This block carries the lower hinge pin of a dryer's door and feeds nitrogen at up to 2.4 bar into that pin. Levels are below the door's underside at the pin; the hinge axis lies 11 in front of a steel plate.

- The pin is 7.95 thick down to 13, 6.95 down to 22, and threaded M6 from 25 to 37. O-rings of 1 mm cord sit at 7 (groove root 6.4) and 19 (root 5.4). Its gas groove is at 13.
- Turning the pin sets the door's height by ±1. A 12 mm M6 set screw then locks it from below.
- Gas arrives through the plate at 13, on the axis, by an M5 barb.
- The plate has M5 threads 10.5 inward of the axis, at 12 and 43.
- A panel opening passes 13 outside the axis and 56 down, with a corner radius of 13.
- Beside the block the door hangs down to 53. Its edge there stands 23 inward of the axis, is 20 thick with the axis in its middle, has a radius of 5 in its upper corner, and swings forward as the door opens.
- Load: 25 N down, 20 N sideways. Wet surroundings; 300 a year.

Loads are small and the place is wet, so polypropylene does, and the pin can turn in it without grease. I mill a block 31 × 51 × 21.

The bore decides the part. From the block's top, 2 under the door, it is 8 wide for 14.5 mm, then 7 to a depth of 24, then M6 to the bottom. The lower O-ring is about 7.4 across when free, so it passes the gas port in the 8 bore without being cut on its edge, and is squeezed only in the 7 bore. Cones of 60° lead both rings in. Bore and thread are cut in one set-up, because the pin must run true in all three.

The pin's thread engages about 11 mm, ample for 25 N in plastic. The M5 gas port meets the 8 bore between the rings. The two screws have counterbores 6 deep. The outer bottom corner has a radius of 10, which keeps 3 to the panel's opening all round. That leaves no room for a key from below, so the pin is set and locked with the panel off.

The inner front edge decides the chamfer. With 1 mm it would reach 22.85 from the axis, and the door's edge swings past at 23. Play at the pin takes half of that 0.15, and milling tolerances of 0.1 on each piece take more than the rest, so some doors would rub. Set 1 low, every door would: the radius in its corner would overlap the block's upper corner by 0.15 as it swings. A chamfer of 2 would leave 0.23 there, still less than play and tolerances take. So I chamfer the front face by 3, all round in one pass, which leaves at least 0.5 at every height.

The part in OpenSCAD (millimetres):

```openscad
// Lower hinge block.

$fn = 96;

CLEAR = 5.5;  // M5
DOOR_BOTTOM = -155;
DOOR_T = 20;
DOOR_R = 5;
BREAK = 1;
CHAMFER = 3;  // round the front face, to clear the door's edge as it swings
HINGE_Z = -DOOR_T / 2;
BLOCK_W = 31;
BLOCK_H = 51;
BLOCK_T = 21;
BLOCK_GAP = 2;
BLOCK_SINK_D = 10;
BLOCK_SINK = 6;
BLOCK_Y = DOOR_BOTTOM + BLOCK_H / 2;
BLOCK_SCREW_X = 10.5;
BLOCK_SCREW_PITCH = 31;
KNUCKLE_BOTTOM = DOOR_BOTTOM + BLOCK_H + BLOCK_GAP;
PIN_D = 6;
PIN_BORE = 8;
PIN_BORE_L = 24;
PIN_PORT = 13;
PIN_TAIL_BORE = 7;
PIN_STEP = 14.5;
// width and included angle of the cones that lead the pin's O-rings into their bores
RING_LEAD = 0.4;
RING_LEAD_ANGLE = 60;
eps = 0.01;

BLOCK_SCREWS = [for (s = [-1, 1]) [BLOCK_SCREW_X, s * BLOCK_SCREW_PITCH / 2]];
BLOCK_PORT = [0, KNUCKLE_BOTTOM - PIN_PORT - BLOCK_Y, -BLOCK_T];

// Holes run along +z from the origin.
module drill(diameter, depth) {
    translate([0, 0, -eps])
        cylinder(d = diameter, h = depth + eps);
}

// Hole that ends in the drill's point.
module pointed(diameter, depth, angle = 118) {
    drill(diameter, depth);
    translate([0, 0, depth])
        cylinder(d1 = diameter, d2 = 0, h = diameter / 2 / tan(angle / 2));
}

// Counterbored clearance hole.
module sink(clearance, through, diameter, depth) {
    drill(clearance, through + eps);
    drill(diameter, depth);
}

// Chamfers the mouth of a hole.
module lead_in(diameter, width = BREAK, angle = 90) {
    translate([0, 0, -eps])
        cylinder(r1 = diameter / 2 + width + eps * tan(angle / 2),
                 r2 = diameter / 2 - width,
                 h = 2 * width / tan(angle / 2) + eps);
}

module outline() {
    left = -DOOR_T / 2;
    right = BLOCK_W - DOOR_T / 2;
    half = BLOCK_H / 2;
    round_r = DOOR_T / 2;
    small_r = DOOR_R - BLOCK_GAP;
    hull() {
        translate([left + round_r, -half + round_r]) circle(round_r);
        translate([right - small_r, half - small_r]) circle(small_r);
        polygon([[left, half], [0, 0], [right, -half]]);
    }
}

// x runs inward from the hinge's axis, y up from the block's middle (27.5 below the door's
// underside at the pin), z forward from the front face; the hinge's axis lies at z = -10.
module hinge_block() {
    difference() {
        hull() {
            translate([0, 0, -BLOCK_T])
                linear_extrude(BLOCK_T - CHAMFER) outline();
            translate([0, 0, -eps])
                linear_extrude(eps) offset(delta = -CHAMFER) outline();
        }
        for (p = BLOCK_SCREWS)
            translate(p) rotate([180, 0, 0])
                sink(CLEAR, BLOCK_T, BLOCK_SINK_D, BLOCK_SINK);
    }
}

difference() {
    hinge_block();
    translate([0, BLOCK_H / 2, HINGE_Z]) rotate([90, 0, 0]) {
        pointed(PIN_BORE, PIN_STEP, 140);
        drill(PIN_TAIL_BORE, PIN_BORE_L);
        drill(PIN_D, BLOCK_H + eps);
        for (step = [[0, PIN_BORE], [PIN_STEP, PIN_TAIL_BORE]])
            translate([0, 0, step[0]])
                lead_in(step[1], RING_LEAD, RING_LEAD_ANGLE);
    }
    translate(BLOCK_PORT) drill(5, BLOCK_T + HINGE_Z);
}
```
